Nine M12 cap screws clamp a robot's cast aluminium arm to its shoulder reducer and pass on 1,960 N m at peak by friction alone. They stand on a 112 mm circle, each pulls about 40 kN, and their 18 mm heads would bear straight on the casting. Design the part that goes between heads and casting. It lies on a machined floor 140 mm across with an 80 mm hole in its middle; the arm's web there is 17 mm thick, and the 40 mm screws need at least 16 mm of thread in the reducer. The place is behind a lid, out of the spray. We build 400 robots a year.

An M12 head on a 13.5 mm hole bears on only 111 mm², so 40 kN presses at 360 MPa. Cast aluminium yields at about 200 MPa; the heads would sink in, the screws would lose their pull and the joint would slip.

A 5 mm steel ring spreads each head's load to a patch about 28 mm across, trimmed by the ring's 24 mm width. That brings the pressure on the casting down to roughly 90 MPa. It also leaves 40 − 17 − 5 = 18 mm of thread.

One ring goes in faster than nine washers and cannot turn under the screws. It measures 136 mm outside, which drops into the 140 mm floor, and 88 mm inside, clear of the centre hole. I cut it by laser from C45 plate, tumble off the burrs so that it lies flat, and blacken it.

The part in build123d (millimetres):

```python
"""J2 load ring."""

import math
from typing import NamedTuple
from build123d import *

X = Vector(1, 0, 0)
Z = Vector(0, 0, 1)
TIGHT = 0.02  # on the diameter of a press fit; half of it on steel up to 30
PITCH = {3: 0.5, 4: 0.7, 5: 0.8, 6: 1, 8: 1.25, 10: 1.5, 12: 1.75, 16: 2}
CLEARANCE = {3: 3.4, 4: 4.5, 5: 5.5, 6: 6.6, 8: 9, 10: 11, 12: 13.5, 16: 18}
HEAD = {3: (5.5, 2.5), 4: (7, 3), 5: (8.5, 4), 6: (10, 5), 8: (13, 6), 10: (16, 8), 12: (18, 10), 16: (24, 14)}  # ISO 4762: across, key


class Bore(NamedTuple):
    """A machined round recess: its mouth, the way out of it, and a lead-in chamfer."""
    at: Vector
    out: Vector
    d: float
    depth: float
    lead: float = 0

    def from_behind(self):
        return Bore(self.at - self.out * self.depth, -self.out, self.d, self.depth)

    def on(self, plane):
        return self._replace(at=plane.from_local_coords(self.at), out=plane.from_local_coords(self.out) - plane.origin)


class Taps(NamedTuple):
    """Tapped holes: blind ones are drilled three pitches deeper than the thread."""
    mouths: list
    out: Vector
    size: int
    pitch: float
    depth: float
    through: bool = False


class Screws(NamedTuple):
    """A set of cap screws: where their heads bear, and the grip from there to the tapped piece."""
    size: int
    length: float
    seats: list
    out: Vector
    grip: float

    def taps(self, through=0):
        depth = through or math.ceil(self.length - self.grip + 2 * PITCH[self.size])
        return Taps([p - self.out * self.grip for p in self.seats], self.out, self.size, PITCH[self.size], depth, bool(through))

    def holes(self, depth=0):
        return [Bore(p, self.out, CLEARANCE[self.size], depth or self.grip) for p in self.seats]

    def spots(self, height, d=0):
        return [Bore(p + self.out * height, self.out, d or HEAD[self.size][0] + 1.5, height) for p in self.seats]

    def pads(self, height, d):
        """Spot faces round the tapped holes."""
        return [Bore(p + self.out * height, self.out, d, height) for p in self.taps().mouths]

    def on(self, plane):
        return self._replace(seats=[plane.from_local_coords(p) for p in self.seats], out=plane.from_local_coords(self.out) - plane.origin)


def facing(at, out, x=None):
    return Plane(at, x_dir=x or (Z if abs(out.X) > 0.9 else X), z_dir=out)


def polar(r, angle):
    return r * math.cos(math.radians(angle)), r * math.sin(math.radians(angle))


def circle_of(pcd, count, z=0, start=0):
    return [Vector(*polar(pcd / 2, start + 360 * k / count), z) for k in range(count)]


def sink(*bores):
    """Cuts bores in the part that is being built."""
    cutters = []
    for b in bores:
        mouth = facing(b.at, -b.out)
        cutters.append(Solid.make_cylinder(b.d / 2, b.depth, mouth))
        if b.lead:
            cutters.append(Solid.make_cone(b.d / 2 + b.lead, b.d / 2 - b.lead, 2 * b.lead, mouth))
    add(cutters, mode=Mode.SUBTRACT)


def tap(*sets):
    """Cuts tapped holes in the part that is being built."""
    sink(*[Bore(p, t.out, t.size, t.depth) for t in sets for p in t.mouths])
    if tails := [Bore(p - t.out * t.depth, t.out, t.size - t.pitch, 3 * t.pitch) for t in sets if not t.through for p in t.mouths]:
        sink(*tails)


def tangents(circles):
    """The direction of the outward normal along each straight of a taut outline."""
    return [math.degrees(math.atan2(b[1] - a[1], b[0] - a[0]) - math.acos((a[2] - b[2]) / math.dist(a[:2], b[:2]))) for a, b in zip(circles, circles[1:] + circles[:1])]


def outline(circles, inset=0):
    """The face inside a taut line round circles (x, y, r), which are listed anticlockwise."""
    circles = [(x, y, r - inset) for x, y, r in circles]
    if len(circles) == 1:
        return Face(Wire.make_circle(circles[0][2], Plane(circles[0][:2])))
    rim = lambda c, angle: Vector(c[0], c[1]) + Vector(polar(c[2], angle))
    normals, edges = tangents(circles), []
    for k, c in enumerate(circles):
        a, b = normals[k - 1], normals[k]
        edges += [Edge.make_three_point_arc(rim(c, a), rim(c, a + (b - a) % 360 / 2), rim(c, b)), Edge.make_line(rim(c, b), rim(circles[(k + 1) % len(circles)], b))]
    return Face(Wire(edges))


class Reducer(NamedTuple):
    """The case flange stands on z = 0, its pilot goes down, the output looks up."""
    name: str
    od: float
    flange: float
    pilot: float
    pilot_long: float
    front: float  # diameter of the case above the flange
    out_z: float
    out_d: float
    spigot: float
    spigot_high: float  # negative: a recess
    bore: float
    pcd: float
    count: int
    screw: int
    out_pcd: float
    out_count: int
    out_screw: int
    grams: float
    race: float  # half the section of a main bearing
    pin: tuple = ()  # diameter and length of the diamond pin that clocks the output
    wave: float = 0  # diameter of the wave generator
    boss: float = 0  # length of the case's hub round an input shaft
    input_bearings: tuple = ()  # their levels

    def case_screws(self, length, from_behind=False):
        seats = circle_of(self.pcd, self.count, 0 if from_behind else self.flange, 180 / self.count)
        return Screws(self.screw, length, seats, -Z if from_behind else Z, self.flange)

    def out_screws(self, length, grip):
        return Screws(self.out_screw, length, circle_of(self.out_pcd, self.out_count, self.out_z + grip), Z, grip)

    def cycloidal(self):
        return "cycloidal" in self.name

    def pin_hole(self):
        return Bore(Vector(*polar(self.out_pcd / 2, 180 / self.out_count), self.out_z), Z, self.pin[0] - TIGHT, self.pin[1] / 2)

    def pin_seat(self, plane):
        """The dowel's hole in the link that the output carries."""
        return Bore(self.pin_hole().at, -Z, self.pin[0], self.pin[1] / 2 + 2, 0.5).on(plane)

    def case_top(self):
        return self.out_z - (CYCLOID_STEP if self.cycloidal() else 1.5)

    def seal_z(self):
        return self.case_top() - 1.5 * self.race

    def bearing_levels(self):
        return [self.seal_z() - 1 - 2 * self.race, 2 - self.pilot_long][:1 + self.cycloidal()]

    def out_taps(self):
        return Taps(circle_of(self.out_pcd, self.out_count, self.out_z), Z, self.out_screw, PITCH[self.out_screw], 2 * self.out_screw, True)


CYCLOID_STEP = 6
J2_REDUCER = Reducer("cycloidal reducer 80N, 129 to 1, 784 N m, main bearings 2150 N m", 189, 22, 160, 20, 160, 48, 140, 80, 5, 30, 175, 16, 8, 112, 9, 12, 9300, 5, (8, 20))
LOAD_RING = 5  # steel under the heads of the reducers' screws


def pierced(outer, *openings):
    """A face with openings, each given as an outline of circles."""
    return Face(outer.outer_wire(), [outline(circles).outer_wire() for circles in openings])


def holes_for(*sets):
    return [[(p.X, p.Y, CLEARANCE[s.size] / 2)] for s in sets for p in s.seats]


def plate(face, thick, *taps):
    with BuildPart() as piece:
        extrude(face, amount=thick, dir=Z)
        if taps:
            tap(*taps)
    return piece.part


def load_ring_face(reducer):
    return pierced(outline([(0, 0, reducer.out_pcd / 2 + 12)]), [(0, 0, reducer.out_pcd / 2 - 12)], *holes_for(reducer.out_screws(0, 0)))


result = plate(load_ring_face(J2_REDUCER), LOAD_RING)
```
